One conductor joins two main cables (20.7 to 5.9 mm bare, 380 A each) at one end to four taps (13.4 to 4.7 mm, 190 A each) at the other, in a block made 10,000 times a year. Measured from its seat, a flat pedestal 49 mm long, it has 63 mm of width, 88 mm of length and 52.9 mm of height up to the tops of the insulating walls; a cross groove 56.2 × 12.7 × 3.4 mm in the pedestal must take its wrench torque of 42.4 N m, and a central M6 screw holds it down, with its washer 25.8 mm above the seat and an 8 mm nut barrel rising 2.1 mm above the seat. Cables are clamped from above by 3/4-16 screws 25.4 mm long on the mains and 9/16-18 screws 15.9 mm long on the taps, pressing with up to 15 kN, and no screw may stand above the walls with a cable clamped.

Four taps abreast would leave hardly any metal between bores in 63 mm, so they go in two rows, with axes 10.8 and 28.9 mm up. The lower bores run under the upper pair to screws in a valley, whose floor at 25.8 mm also seats the washer.

Towers, valley and key run straight across, so 6061-T6 is extruded to that section, sawn to 55.6 mm, drilled, tapped and tin plated. At the tightest place, beside the inner ends of the main bores, about 675 mm² carries 760 A, at 1.1 A/mm².

The main bores are 23 mm, with axes at 17.6 mm. A 20.7 mm cable then lifts its screw to 52.2 mm, 0.7 mm under the walls. A notch at the foot of the main tower opens each main bore to view.

Below each tap thread a 14.5 mm relief lets the screw down to 1.5 mm above the bore's floor, so that it grips the smallest cable.

CAD program (CadQuery, mm):

```python
"""Connector."""

import math
import cadquery as cq

KEYWAY_W = 12.7
MAIN_SCREW = dict(d=19.05, hole_chamfer=0.6)
TAP_SCREW = dict(d=14.29, hole_chamfer=0.2)
DRILL_POINT = 140
BODY_W, BODY_L, BODY_H, EDGE_R = 55.6, 76.2, 42, 0.4
TAP_TOWER, MAIN_TOWER = 19, 28.6
BEAD, BEAD_H = 0.6, 1.4  # along the top of the main tower
NOTCH, NOTCH_H = 2.2, 3.2  # along its foot: opens a sight window into each main port
VALLEY_H = 25.8
KEY_PLAY = 0.3
KEY_W, KEY_H = KEYWAY_W - KEY_PLAY, 3  # takes torque and side loads into the base, and clears the keyway's floor
CLEAR_D = 9  # for the retaining screw and the barrel of its nut
COLUMN_PITCH = 27
TAP_BORE = 14.7  # for 4/0 to 6 AWG stranded cable
MAIN_BORE = 23  # for 500 kcmil to 4 AWG stranded cable
UPPER = dict(bore=TAP_BORE, axis=28.9, end=-1, screw=TAP_SCREW, y=(TAP_TOWER - BODY_L) / 2, top=BODY_H, entry=0,
             depth=19.5)  # opens into the valley
LOWER = dict(bore=TAP_BORE, axis=10.8, end=-1, screw=TAP_SCREW, entry=0,
             y=-7, top=VALLEY_H, depth=41.5)  # runs under the tap tower to a screw in the valley
MAIN = dict(bore=MAIN_BORE, axis=17.6, end=1, screw=MAIN_SCREW, y=(BODY_L - MAIN_TOWER) / 2, top=BODY_H,
            entry=0.8, depth=27.5)  # chamfered lead-in; the drill's cone stops the cable
RELIEF_D, GROOVE_H = 14.5, 1.5  # the lead of the tap runs out in it
COLUMNS = (-COLUMN_PITCH / 2, COLUMN_PITCH / 2)


def lean(height, angle):
    return height * math.tan(math.radians(angle))


def drill_tip(d):
    return lean(d / 2, 90 - DRILL_POINT / 2)


def ledge(port):
    """Height at which the thread relief of a tap port ends; the round floor of the bore stays below it."""
    return port["axis"] - port["bore"] / 2 + GROOVE_H


def drilled(d, depth, entry=0):
    """A blind hole from z = 0 down, with its cone and the chamfer at its mouth."""
    profile = cq.Workplane("XZ").lineTo(d / 2 + entry, 0)
    if entry:
        profile = profile.lineTo(d / 2, -entry)
    return (
        profile.lineTo(d / 2, -depth)
        .lineTo(0, -depth - drill_tip(d))
        .close()
        .revolve(360, (0, 0, 0), (0, 1, 0))
    )


def connector_section():
    """The corners of the extruded section, in y and z: key below, tap tower, valley and main tower above."""
    end, face = BODY_L / 2, BODY_L / 2 - MAIN_TOWER
    return [
        (-end, 0), (-KEY_W / 2, 0), (-KEY_W / 2, -KEY_H), (KEY_W / 2, -KEY_H), (KEY_W / 2, 0), (end, 0),
        (end, BODY_H), (face - BEAD, BODY_H), (face - BEAD, BODY_H - BEAD_H), (face, BODY_H - BEAD_H - BEAD),
        (face, VALLEY_H + NOTCH_H), (face + NOTCH, VALLEY_H + NOTCH_H), (face + NOTCH, VALLEY_H),
        (TAP_TOWER - end, VALLEY_H), (TAP_TOWER - end, BODY_H), (-end, BODY_H),
    ]


connector = (
    cq.Workplane("YZ", origin=(-BODY_W / 2, 0, 0))
    .polyline(connector_section())
    .close()
    .extrude(BODY_W)
    .edges("|X")
    .fillet(EDGE_R)
)

for port in (MAIN, UPPER, LOWER):
    bore = drilled(port["bore"], port["depth"], port["entry"]).rotate((0, 0, 0), (1, 0, 0), -90 * port["end"])
    for x in COLUMNS:
        connector = connector.cut(bore.translate((x, port["end"] * BODY_L / 2, port["axis"])))
    screw = port["screw"]
    connector = (
        connector.copyWorkplane(cq.Workplane("XY", origin=(0, port["y"], port["top"])))
        .pushPoints([(x, 0) for x in COLUMNS])
        .cskHole(screw["d"], screw["d"] + 2 * screw["hole_chamfer"], 90,
                 depth=port["top"] - port["axis"])  # tapped down to the axis of the bore
    )

for port in (UPPER, LOWER):
    relief = (
        cq.Workplane("XY", origin=(0, port["y"], ledge(port)))
        .pushPoints([(x, 0) for x in COLUMNS])
        .circle(RELIEF_D / 2)
        .extrude(TAP_BORE / 2 - GROOVE_H)
    )
    connector = connector.cut(relief)

connector = connector.copyWorkplane(cq.Workplane("XY", origin=(0, 0, BODY_H))).hole(CLEAR_D)

result = connector
```
